A rocking lever on a toy loader's arms passes the force of a fixed rod on to the bucket and so keeps it level. Its pivot is the datum, with x to the rear and z up: a 2 mm steel pin, held in two ears 8.4 mm apart. The rod's end, 4 mm wide with a 2.2 mm eye, is pinned at (14, 12.5) and leads to the rear. A link of the same width and eye is pinned at (-8, -28) and leads forward to the bucket. Both joints use 2 mm headed steel pins, knurled where they are pressed in, that must stay fast in the lever. It swings through about 40°. A blocked bucket can load the link with 28 N and the rod with 42 N. Sand may fall on it. The yearly need is 60,000.

Rod and link both act in the middle plane, so I give the lever two cheeks and let each end run between them. The pins are then held on both sides and don't tilt. The cheeks stand 8 mm over their outsides, inside the 8.4 mm between the ears. The gap opens from 4.4 mm at the front to about 5 mm at the back, which lets the mould's slide draw out.

A web 1.5 mm thick joins the cheeks along the front. It stops 5 mm above the lower pin, so the link can pass forward.

The end pins press into 1.97 mm holes. The pivot turns in a 2.2 mm bore, set 0.08 mm off centre so that the play is already taken up under load and the bucket hangs level. The pivot is loaded hardest, since rod and link push the lever nearly the same way: it carries up to 28 + 42 = 70 N. Less the chamfers, the two cheeks bear on its pin over 2.8 mm, with 70 / (2 × 2.8) = 12.5 MPa. At the upper pin it is 42 / (2 × 2.5) = 8.4 MPa. ABS yields at about 40 MPa, so moulded ABS is enough.

The model, in CadQuery:

```python
"""Tilt lever, drawn in the side view: x runs to the rear, y up (the brief's z) and z to the left. The pivot lies at (-78, 74), not at the origin."""

import math
import cadquery as cq

CASE_WALL = 1.5  # thickness of the web
DRAFT = 1
RIB_DRAFT = 0.6
PLAY = 0.2  # of the pivot pin in its bore
PIN_GRIP = 0.03
LEAD_IN = 0.3
LEVER_PIN = (-78, 74)
LEVER_TOP = (-64, 86.5)
LEVER_FOOT = (-86, 46)
PIN_D = 2
FORK_W = (2.2, 4)
EYE_SHIFT = 0.08
LEVER_EYE_WAY = 160
LEVER = [(-88.6, 41, 3), (-82.6, 42, 3), (-80, 57, 20), (-73.5, 70.5, 4), (-72, 76.5, 5), (-58.8, 85.6, 3), (-63.5, 91.4, 3), (-83, 80.5, 3), (-86.3, 72.5, 4), (-88.8, 55, 30)]
LEVER_WEB_Z, LEVER_POCKET_Z = (51, 87.5), (74, 78.5)


def polar(at, radius, angle):
    return at[0] + radius * math.cos(math.radians(angle)), at[1] + radius * math.sin(math.radians(angle))


def tan(angle):
    return math.tan(math.radians(angle))


def outline(points):
    """A sketch through these corners; the third number rounds its corner."""
    sketch = cq.Sketch().polygon([p[:2] for p in points + points[:1]])
    for x, y, r in points:
        sketch = sketch.reset().vertices(cq.selectors.NearestToPointSelector((x, y, 0))).fillet(r)
    return sketch.reset()


def bore(part, d, places):
    """Holes right through, chamfered at both ends."""
    r, end = d / 2, FORK_W[1]
    pin = (
        cq.Workplane("XZ")
        .polyline([(0, -end), (r + LEAD_IN, -end), (r, -end + LEAD_IN), (r, end - LEAD_IN), (r + LEAD_IN, end), (0, end)])
        .close()
        .revolve(360, (0, 0, 0), (0, 1, 0))
    )
    for x, y in places:
        part = part.cut(pin.translate((x, y, 0)))
    return part


PRESS_HOLE = PIN_D - PIN_GRIP


def lever_gap(beyond=1):
    """The room between the tilt lever's cheeks; it opens toward the back."""
    back, front = LEVER[5][0] + beyond, LEVER[0][0] - 1
    half_back = FORK_W[0] + (back - front - 1) * tan(RIB_DRAFT)
    half_front = FORK_W[0] - tan(RIB_DRAFT)
    return (
        cq.Workplane("XZ")
        .polyline([(front, -half_front), (back, -half_back), (back, half_back), (front, half_front)])
        .close()
        .extrude(-100)
    )


half = (
    cq.Workplane("XY")
    .placeSketch(outline(LEVER))
    .extrude(FORK_W[1], taper=DRAFT)
    .faces(">Z")
    .edges()
    .chamfer(LEAD_IN)
)
body = half.mirror("XY", union=True)

# the web that joins the cheeks along their front
inside = half.faces("<Z").wires().toPending().offset2D(-CASE_WALL).extrude(FORK_W[1], both=True, combine=False)
reach = (
    cq.Workplane("XY")
    .polyline([(-95, LEVER_WEB_Z[0]), (-85, LEVER_WEB_Z[0]), LEVER_PIN, (-66, LEVER_WEB_Z[1]), (-95, LEVER_WEB_Z[1])])
    .close()
    .extrude(FORK_W[1], both=True)
)
pocket = (
    cq.Workplane("XY")
    .moveTo((-95 + LEVER_PIN[0]) / 2, sum(LEVER_POCKET_Z) / 2)
    .rect(LEVER_PIN[0] + 95, LEVER_POCKET_Z[1] - LEVER_POCKET_Z[0])
    .extrude(FORK_W[1], both=True)
)
web = body.cut(inside).intersect(reach).cut(pocket)

lever = body.cut(lever_gap()).union(web)
lever = bore(lever, PRESS_HOLE, [LEVER_TOP, LEVER_FOOT])
lever = bore(lever, PIN_D + PLAY, [polar(LEVER_PIN, EYE_SHIFT, LEVER_EYE_WAY)])

result = lever
```
